Five power transistors and rectifiers in a fan-cooled supply need cooling; together they lose 35.5 W in air of up to 40 °C that flows along y.

Datum: front lower edge of the face that the devices lie on. x points away from them, z up; mm.

- M3 screws, 18.5 up, at y 5.5, 16.7, 27.9 (10.2 wide devices), 43.2 (15.9) and 64.5 (22). Devices and screw heads reach x −8.3; above z 22, only to x −5.5, up to z 24.7.
- Two 2 mm solder pins enter from below at x 2.25, y 12.5 and 58, 5 deep.
- The part is live at about 340 V. Film lies at x 13.8 and z 31.9. An earthed tab lies at x 13.4, y 0.5–10.5, above z 27.9: keep 3 away.
- On the devices' side, large parts begin at x −19.5; a choke below reaches z 19.
- One per supply, 300,000 a year.

Air runs along y, so one constant section suits both the flow and extrusion: aluminium 6063-T6, sawn to 76, just longer than the row of devices.

A 4.5 spine spreads the heat and gives M3 up to nine turns of thread. Behind it stand ten fins, 1 thick at 3 pitch. The place of an eleventh, at the screws' height, stays empty so that the taps can run through. Seven fins are 8.5 long; the top three are only 5.5, which leaves 3.4 mm to the earthed tab.

Space above the devices would otherwise be unused. A roof reaches 17 mm over them, with four fins hanging to z 22, above the choke and beside the devices. The section's outline is about 307 mm, so the surface is 307 × 76 = 0.023 m².

Pin holes are drilled and the screw holes tapped in a jig. Junction temperatures remain to be tested.

CAD program (FreeCAD, mm):

```python
"""Heat sink. Extruded along y; the power devices lie against x = 0."""

import FreeCAD as App
import Part
from FreeCAD import Vector

SINK_Y = 55.5
SINK_L = 76
SINK_H = 31
SPINE = 4.5
FIN_T, FIN_L, FIN_PITCH, FINS, TAP_FIN = 1, 8.5, 3, 11, 6  # one fin is left out where the taps come through
FIN_CUT, LONG_FINS = 3, 8  # the sink is live: its top fins are cut back from the cover's tab
ROOF_W, ROOF_T, ROOF_FINS, ROOF_DROP = 17, 1.6, 4, 9  # a finned roof over the devices
SINK_PIN, SINK_PINS, PIN_DEPTH = 2, (12.5, 58), 5
TAP_Z = TAP_FIN * FIN_PITCH + FIN_T / 2
PARTS = {  # places on the board, along y
    "bridge switch": (61, 72.2),
    "boost diode": (83.4,),
    "boost switch": (98.7,),
    "rectifier": (120,),
}
TAPS = [y - SINK_Y for places in PARTS.values() for y in places]

spine = Part.makeBox(SPINE, SINK_L, SINK_H)
fins = []
for k in range(FINS):
    if k != TAP_FIN:
        length = FIN_L if k < LONG_FINS else FIN_L - FIN_CUT
        fins.append(Part.makeBox(length, SINK_L, FIN_T, Vector(SPINE, 0, k * FIN_PITCH)))

roof = Part.makeBox(ROOF_W, SINK_L, ROOF_T, Vector(-ROOF_W, 0, SINK_H - ROOF_T))
for k in range(ROOF_FINS):
    corner = Vector(k * FIN_PITCH - ROOF_W, 0, SINK_H - ROOF_DROP)
    fins.append(Part.makeBox(FIN_T, SINK_L, ROOF_DROP, corner))

sink = spine.multiFuse([roof] + fins).removeSplitter()
sink = sink.makeFillet(0.4, [e for e in sink.Edges if e.BoundBox.YLength > SINK_L / 2])

taps = [Part.makeCylinder(3 / 2, SPINE, Vector(0, y, TAP_Z), Vector(1, 0, 0)) for y in TAPS]
pins = [Part.makeCylinder(SINK_PIN / 2, PIN_DEPTH + 1, Vector(SPINE / 2, y, 0)) for y in SINK_PINS]

result = sink.cut(taps + pins)
Part.show(result)
```
